- Guides the lower end of a steel shaft in an aluminium bore, so that the two metals never touch.
- Bore: 35 mm.
- Shaft: 34.6 mm, with a groove 31.7 mm across its floor and 4.2 mm wide. The piece has to get into this groove past the full shaft diameter.
- Motion: a quarter turn and back, about 60 times a day for ten years, greased once.
- Side load: up to 0.5 kN while the shaft rests against its end stop.
- Surroundings: 0 to 50 °C, warmer when the line below carries steam.
- 3,000 a year.

The piece has to open over a 34.6 mm shoulder and then close into its groove, so it is a split ring of a springy plastic. POM slides well on aluminium and keeps its size in damp air. Turning from tube suits such a plain ring and needs no mould.

The ring is 34.9 mm outside, 31.7 mm inside and 4 mm wide. That leaves 0.1 mm on diameter to the bore and 0.2 mm along the groove. It stands 0.15 mm proud of the shaft all round, which keeps the steel off the aluminium.

The side load gives 500 / (34.9 × 4) = 3.6 MPa, which is low for POM.

The split is 2 mm wide. A rise of 60 °C lengthens the ring by about 0.7 mm, so the gap takes this up and the ring does not jam in the bore.

The model, in CadQuery:

```python
"""Lower bush."""

import cadquery as cq

PLAY = 0.1  # between ring and bore, on diameter
RECESS_D = 35
BAND_W = 4
BAND_T = 1.6
LOWER_D = RECESS_D


def band_groove(d):
    return d - PLAY - 2 * BAND_T, BAND_W + 0.2


d = LOWER_D

band = (
    cq.Workplane("XY", origin=(0, 0, -BAND_W / 2))
    .circle((d - PLAY) / 2)
    .circle(band_groove(d)[0] / 2)
    .extrude(BAND_W)
    .cut(cq.Workplane("XY", origin=(-d / 2, 0, 0)).box(10, 2, BAND_W))  # split, to spring into its groove
)

result = band
```
